- Closes the top of a welded sheet cabinet and forms the operator's sloping console.
- Datum: axis of a lifting column, 177.8 mm square, that rises through the top; x runs toward the console.
- Cabinet: x -360 to 896, 380 wide. The top is level to x 590, then falls at 45°. The walls have folded flanges to lie on; their upper edges are rounded to 7.9 mm outside. On the slope the flanges end at x 822, 330 down from the ridge; after a relief of 3 mm the walls' plain edges carry the panel. The console end's upright corners have a radius of 55.
- A belt drive stands up through the top between column and x -247. Two loose covers close round it and the column, with M4 screws at x -268, -120, -50 and 80, y ±103.
- On the slope, measured from the ridge: a screen, body 255 x 215, centred 158 down, with M4 screws on 270 x 162; four 22 mm buttons 368 down, at y ±37.5 and ±112.5.
- Four 20 mm grommets at x 410 and 490, y ±82.
- Hands lean on it. 100 a year.

Top and console are one sheet with a single 45° bend, so no seam crosses the ridge where hands rest. It is 1.9 mm DC01, the right stuff for folding, welding and paint, and laser-cut with all its openings.

Along the walls the panel is 364.2 mm wide: 380 less the rounded edge on both sides, so it lies on the flanges and ends where their curve begins. From 333 mm down the slope it widens to the full 380 mm, to cover the console end. There its corners are quarter ellipses, 55 by 78 mm, because a 45° cut through an upright corner of radius 55 stretches it that much.

The opening for column and belt runs from x -270 to 95 and is 190 mm wide, which leaves 6 mm beside the column. The loose covers hide the rest. Their eight screws go into press-in nuts in 5.4 mm holes. The screen's cut-out is 256 x 216 mm, and the buttons get the standard 22.3 mm holes.

The model, in CadQuery:

```python
"""Top panel. Top and console in one; it lies on the flanges of the walls, and widens to cover the round corners.
The origin is on the column's axis at floor level, 1245 mm under the top."""

import math
import cadquery as cq

SHEET = 1.9
SHELL_R = 6
CAB_X0, CAB_X1, CAB_W, CAB_TOP = -360, 896, 380, 1245
NOSE_R, RIDGE_X, SLOPE = 55, 590, 45
SHELL_SEAM_X, RELIEF = 822, 3  # where the walls' flanges end on the slope, and the relief after them
SCREEN = (284, 242)
SCREEN_CUT = (256, 216)
SCREEN_DOWN = 158
BUTTON_DOWN, BUTTON_PITCH, PANEL_HOLE = 368, 75, 22.3  # IEC 60947-5-1 panel holes
PLUGS_X, PLUGS_Y, PLUG_HOLE = (410, 490), 82, 20
HOOD_X0 = -267
SURROUND_W = 220
HOOD_SCREWS_X = (-268, -120)
SURROUND_SCREWS_X = (-50, 80)
CLINCH_HOLE = 5.4  # M4 self-clinching nuts
SCREEN_SCREW_HOLE = 4.5
COLUMN = 177.8

SHELL_OUT = SHELL_R + SHEET
NOSE_X = CAB_X1 - NOSE_R
ANGLE = math.radians(SLOPE)
SLOPE_OUT = cq.Vector(math.sin(ANGLE), 0, math.cos(ANGLE))
SLOPE_DOWN = cq.Vector(math.cos(ANGLE), 0, -math.sin(ANGLE))
SCREEN_SCREWS = (SCREEN[0] - 14, SCREEN[1] - 80)


def ridge(under):
    """The ridge between top and console, so far under their outer faces."""
    return cq.Vector(RIDGE_X - under * math.tan(ANGLE / 2), 0, CAB_TOP - under)


def on_slope(x, under=SHEET):
    return ridge(under) + SLOPE_DOWN * ((x - ridge(under).x) / SLOPE_DOWN.x)


def down(x):
    return (on_slope(x) - ridge(0)).dot(SLOPE_DOWN)


def rounded(length, width, r):
    return cq.Sketch().rect(length, width).vertices().fillet(r)


top = cq.Workplane("XY", origin=(0, 0, CAB_TOP))
console = cq.Workplane(cq.Plane(origin=ridge(0), xDir=(0, 1, 0), normal=SLOPE_OUT))

step, start, end, half = down(SHELL_SEAM_X) + RELIEF, down(NOSE_X), down(CAB_X1), CAB_W / 2

# the folded sheet
slope_end = ridge(0) + SLOPE_DOWN * step
section = [
    cq.Vector(CAB_X0 + SHELL_OUT, 0, CAB_TOP),
    ridge(0),
    slope_end,
    slope_end - SLOPE_OUT * SHEET,
    ridge(SHEET),
    cq.Vector(CAB_X0 + SHELL_OUT, 0, CAB_TOP - SHEET),
]
panel = (
    cq.Workplane("XZ")
    .polyline([(p.x, p.z) for p in section])
    .close()
    .extrude(half - SHELL_OUT, both=True)
    .edges(cq.selectors.NearestToPointSelector(ridge(0).toTuple()))
    .fillet(SHELL_OUT)
    .edges(cq.selectors.NearestToPointSelector(ridge(SHEET).toTuple()))
    .fillet(SHELL_R)
)

# the wide end of the console, over the round corners
nose = (
    console.moveTo(-half, -step)
    .lineTo(-half, -start)
    .ellipseArc(NOSE_R, end - start, 180, 270, sense=1)
    .lineTo(half - NOSE_R, -end)
    .ellipseArc(NOSE_R, end - start, 270, 360, sense=1)
    .lineTo(half, -step)
    .close()
    .extrude(-SHEET)
)
panel = panel.union(nose)

# openings for the column and the screen
opening = (HOOD_X0 - 3, COLUMN / 2 + 6)
panel = (
    panel.copyWorkplane(top)
    .center(sum(opening) / 2, 0)
    .placeSketch(rounded(opening[1] - opening[0], COLUMN + 12, 6))
    .cutBlind(-2 * SHEET)
)
panel = (
    panel.copyWorkplane(console)
    .center(0, -SCREEN_DOWN)
    .placeSketch(rounded(*SCREEN_CUT, 3))
    .cutBlind(-2 * SHEET)
)

# holes in the top
cover_y = (SURROUND_W - 14) / 2
panel = (
    panel.copyWorkplane(top)
    .pushPoints([(x, y) for x in HOOD_SCREWS_X + SURROUND_SCREWS_X for y in (-cover_y, cover_y)])
    .hole(CLINCH_HOLE)
)
panel = (
    panel.copyWorkplane(top)
    .pushPoints([(x, y) for x in PLUGS_X for y in (-PLUGS_Y, PLUGS_Y)])
    .hole(PLUG_HOLE)
)

# holes in the console
panel = (
    panel.copyWorkplane(console)
    .pushPoints([(i * SCREEN_SCREWS[0] / 2, j * SCREEN_SCREWS[1] / 2 - SCREEN_DOWN) for i in (-1, 1) for j in (-1, 1)])
    .hole(SCREEN_SCREW_HOLE)
)
panel = (
    panel.copyWorkplane(console)
    .pushPoints([((k - 1.5) * BUTTON_PITCH, -BUTTON_DOWN) for k in range(4)])
    .hole(PANEL_HOLE)
)

result = panel
```
